In a 128 kg cart-moving robot, the frame hangs on a 25 mm cross axle, and this piece holds that axle in the frame. It sits in two upright steel plates, each 4 mm thick, whose inner faces stand 38.5 mm either side of the middle, and a battery floor lies on top of it. On each side a swinging wheel arm begins with a bush flange 62.5 mm from the middle, and pushes up with 0.8 kN at 195 mm from the middle; allow double on door sills. The axle is slid in from one side at assembly and must come out again for service. 200 a year.

The axle needs one straight bore through both plates, and a tube gives it. I turn it from S235, which welds to the plates without trouble, and ream the 25 mm bore after welding, since the heat pulls it out of line.

It is 124 long, which leaves 0.5 mm to each bush flange, so the arms swing freely yet can't wander inward.

The outside is 36 mm. At a plate's outer face the bending moment is 800 × (195 − 42.5) = 122 N m. If the sleeve took all of it, with a section modulus of 3,500 mm³, it would see 35 MPa, or 70 on a sill. The 5.5 mm wall also leaves enough metal for the welds to the plates and the floor. All edges are broken by 0.5 mm, which leads the axle in.

CAD program (CadQuery, mm):

```python
"""Axle sleeve."""

import cadquery as cq

LEAD_IN = 0.5
AXLE_D = 25
SLEEVE_D, SLEEVE_HALF = 36, 62

result = (
    cq.Workplane("XY")
    .circle(SLEEVE_D / 2)
    .circle(AXLE_D / 2)
    .extrude(SLEEVE_HALF, both=True)
    .edges("%CIRCLE")
    .chamfer(LEAD_IN)
)
```
